Needed: a bracket that holds the tilting camera in the nose of a racing quadcopter, and the front of its cover with it. Datum: top of the frame plate, z up, x forward from the craft's centre.

- M2 frame screws come up through the plate at (26, ±6) and (31.5, 0), and stand 2.8 mm above it; standard nuts, 4 mm across flats and 1.6 mm high
- Two other nuts at (19.7, ±3.3) must stay open to a socket of 3.7 mm radius
- Camera pivot at x 29.3, z 14.4. The camera is 19 mm across its side bosses, which have a 2 mm radius; its case is 17.8 mm wide and 19 mm high, and reaches from 6 mm behind the pivot to 3 mm ahead. It must swing freely from level to 50 degrees up. M2 screws enter from both sides
- Lens barrel 9.6 mm in diameter, 7.2 to 11.2 mm ahead of the pivot; it must stop at level
- The cover's cheeks close in at y = ±10.8 beside the pivot, and the same screws clamp them. Above it they reach in to y = ±9.7 and rest on the bracket with a saddle: 2.55 mm in radius about the pivot, with flats on either side 1.7 mm above it
- The camera should stay put while the cover goes on
- 75 N sideways at the pivot, shared by both sides
- 10,000 a year

Pockets, ears and a lens stop in one small piece call for a moulding, and side knocks call for glass-filled nylon.

Two ears rise from a 2.8 mm plinth. At the pivot they are only 1 mm thick, between camera and cover. Towards the foot they flare to a mean of about 2.5 mm over a length of 11.6 mm, with a 2 mm root radius. Each takes 37.5 N, 11.6 mm above the plinth: 37.5 x 11.6 / (11.6 x 2.5² / 6) = 36 MPa, against 110 MPa allowed. The thin eyes are weaker, and need a test.

A cradle on the inside of each ear holds a camera boss until the screws are in. The nuts sit in hexagonal pockets over 1 mm floors, so the screws pass right through them with 0.2 mm to spare. Two scallops at the back leave room for the socket.

A thin prow runs forward under the lens and carries a fin. Its top is at z 9.6, exactly the lens radius below the pivot, so the barrel rests on it when level. The outline has 0.5 degrees of draft, and the ears flare below their eyes. The eyes' outer faces are upright over the top 4.6 mm, so the mould's slides for the screw holes must form them too.

The model, in FreeCAD:

```python
"""Nose mount. A plinth with three nut pockets and a prow, two ears with a cradle for the camera's bosses, and a fin on which its lens rests when level.
The ears grow longer and thicker towards a rounded root, since they take the canopy's knocks: the roots bear 200 N sideways, the eyes 150 N.
Two scallops let a socket reach the arms' nuts. Only the prow is seen"""

import math
import FreeCAD as App
import Part
from FreeCAD import Vector

SIDES = (1, -1)
M2_CLEAR = 2.2
SOCKET_R = 3.7  # room round a nut for a 4 mm socket
NUT_AF = 4
OUTER_BOLT, INNER_BOLT, SEAM_BOLT = (26, 6), (19.7, 3.3), (31.5, 0)
PLATE_T = 1.6
PIVOT_X = 29.3
PIVOT_H = 16
CAMERA_W = 19
CAMERA_BOSS_R = 2
LENS_D = 9.6
EAR_Y, EAR_R, EAR_DRAFT, EAR_PLAY, EAR_LEAD = 10.6, 2.5, 0.5, 0.1, 0.4
CRADLE_Y, CRADLE_DROP, SEAT_PLAY = 9.05, 0.9, 0.05
SADDLE_RISE = 1.7
MOUNT_FLOOR, MOUNT_BACK, MOUNT_TIP = 1.2, 22.2, 47.5
NUT_FLOOR = 1  # under the nose nuts, so that the frame screws pass right through them
FIN_FOOT, FIN_TOP = (35.8, 44.8), (38.2, 39.5)  # back and front; the camera's case swings past behind the top
PLINTH_H, PLINTH_END = 2.8, 36.4
EAR_BACK, EAR_FRONT, EAR_FOOT_Y, EAR_FLARE_Z, EAR_ROOT_R = 24.4, 33.8, 11.9, 12.3, 2
MOUNT_HOLES = [(OUTER_BOLT[0], side * OUTER_BOLT[1]) for side in SIDES] + [SEAM_BOLT]
NOSE_NUTS = [(x, y, 0 if y else 30) for x, y in MOUNT_HOLES]
ACROSS = Vector(0, 1, 0)


def rounded(corners, inset=0):
    """A wire through corners (x, y, radius). An inset needs them clockwise."""
    points = [Vector(x, y, 0) for x, y, _ in corners]
    bends = []
    for i, (_, _, radius) in enumerate(corners):
        corner = points[i]
        back = (points[i - 1] - corner).normalize()
        ahead = (points[(i + 1) % len(points)] - corner).normalize()
        middle = (back + ahead).normalize()
        angle = back.getAngle(ahead) / 2
        if inset:
            shift = inset if back.cross(ahead).z > 0 else -inset
            corner = corner + middle * (shift / math.sin(angle))
            radius -= shift
        if radius:
            reach = radius / math.tan(angle)
            bends.append((corner + back * reach,
                          corner + middle * (radius / math.sin(angle) - radius),
                          corner + ahead * reach))
        else:
            bends.append((corner,))
    edges = []
    for i, bend in enumerate(bends):
        if len(bend) == 3:
            edges.append(Part.Arc(*bend).toShape())
        edges.append(Part.LineSegment(bend[-1], bends[(i + 1) % len(bends)][0]).toShape())
    return Part.Wire(edges)


def polygon(points):
    """A closed wire through points."""
    return Part.makePolygon(points + points[:1])


pivot_z, lean = PIVOT_H - PLATE_T, math.tan(math.radians(EAR_DRAFT))
top, shoulder, seat = pivot_z + EAR_R, pivot_z + SADDLE_RISE - 0.3, CAMERA_BOSS_R + SEAT_PLAY
half = [(MOUNT_BACK, EAR_FOOT_Y, 1), (28, EAR_FOOT_Y, 6), (33.4, EAR_Y, 2), (38, 5.5, 6)]
plan = [*half, (MOUNT_TIP + 3, 0, 2.6), *((x, -y, r) for x, y, r in reversed(half))]

# ears and plinth, seen from the front
ear = [(EAR_FOOT_Y + 0.2, 0, 0), (EAR_FOOT_Y + 0.2, PLINTH_H, 0), (EAR_Y, EAR_FLARE_Z, 0), (EAR_Y, top, 0),
       (CRADLE_Y, top, 0), (CRADLE_Y - (top - PLINTH_H) * lean, PLINTH_H, EAR_ROOT_R)]
front_view = Part.Face(rounded([*ear, *((-y, z, r) for y, z, r in reversed(ear))]))
front_view.Placement = App.Placement(Vector(0, 0, 0), App.Rotation(Vector(1, 1, 1), 120))
mount = front_view.extrude(Vector(MOUNT_TIP, 0, 0))

# and from the side
reach_y = EAR_FOOT_Y + 1
side_view = Part.Face(rounded([
    (MOUNT_BACK - 0.5, 0, 0), (PLINTH_END + 1, 0, 0), (PLINTH_END, PLINTH_H, 0), (EAR_FRONT, PLINTH_H, 1.5),
    (PIVOT_X + EAR_R - 0.05, pivot_z - 0.5, 0), (PIVOT_X, shoulder, 0), (EAR_BACK, shoulder, 1)]))
side_view.Placement = App.Placement(Vector(0, -reach_y, 0), App.Rotation(Vector(1, 0, 0), 90))
profile = side_view.extrude(Vector(0, 2 * reach_y, 0))
eye = Part.makeCylinder(EAR_R, 2 * reach_y, Vector(PIVOT_X, -reach_y, pivot_z), ACROSS)
mount = mount.common(profile.fuse(eye).removeSplitter())

# floor
floor_w = 2 * EAR_FOOT_Y + 1
floor = Part.makeBox(MOUNT_TIP, floor_w, MOUNT_FLOOR, Vector(PLINTH_END - MOUNT_TIP / 2, -floor_w / 2, 0))
mount = mount.fuse(floor).removeSplitter()

# drafted outline
outline_h = top + 1
outline_top = rounded(plan, outline_h * lean).translated(Vector(0, 0, outline_h))
outline = Part.makeLoft([rounded(plan), outline_top], True, True)
mount = mount.common(outline).removeSplitter()

# cradle
face, ledge, mouth = CAMERA_W / 2 + EAR_PLAY, pivot_z - CRADLE_DROP, top - 1
flank = [(face, pivot_z - EAR_R), (face, mouth), (face + EAR_LEAD, top), (face + EAR_LEAD, top + 1)]
camera = Part.Face(polygon([Vector(0, y, z) for y, z in flank] + [Vector(0, -y, z) for y, z in reversed(flank)]))
camera = camera.extrude(Vector(MOUNT_TIP, 0, 0))
entry = Part.Face(polygon([Vector(x, -EAR_Y, z) for x, z in (
    (PIVOT_X, ledge), (PLINTH_END, ledge), (PLINTH_END, top + 1),
    (PIVOT_X - seat - 0.5, top + 1), (PIVOT_X - seat, pivot_z))]))
entry = entry.extrude(Vector(0, 2 * EAR_Y, 0))
boss = Part.makeCylinder(seat, 2 * EAR_Y, Vector(PIVOT_X, -EAR_Y, pivot_z), ACROSS)
mount = mount.cut(camera.common(entry.fuse(boss).removeSplitter()))

# nut pockets
nut_r = (NUT_AF / 2 + 0.05) / math.cos(math.radians(30))
for x, y, turn in NOSE_NUTS:
    angles = [math.radians(turn + 60 * i) for i in range(6)]
    nut = Part.Face(polygon([Vector(x + nut_r * math.cos(a), y + nut_r * math.sin(a), NUT_FLOOR) for a in angles]))
    mount = mount.cut(nut.extrude(Vector(0, 0, PLINTH_H + EAR_ROOT_R)))

# scallops
for side in SIDES:
    mount = mount.cut(Part.makeCylinder(SOCKET_R, top + 2, Vector(INNER_BOLT[0], side * INNER_BOLT[1], -1)))

# fin
sections = []
for z, (back, front), width in ((MOUNT_FLOOR, FIN_FOOT, 1.3), (pivot_z - LENS_D / 2, FIN_TOP, 1.1)):
    sections.append(polygon([Vector(back, -width / 2, z), Vector(front, -width / 2, z),
                             Vector(front, width / 2, z), Vector(back, width / 2, z)]))
mount = mount.fuse(Part.makeLoft(sections, True)).removeSplitter()

# screw holes
for x, y in MOUNT_HOLES:
    mount = mount.cut(Part.makeCylinder(M2_CLEAR / 2, 2 * MOUNT_FLOOR, Vector(x, y, -MOUNT_FLOOR)))
mount = mount.cut(Part.makeCylinder(M2_CLEAR / 2, 2 * reach_y, Vector(PIVOT_X, -reach_y, pivot_z), ACROSS))

result = mount.removeSplitter()
Part.show(result)
```
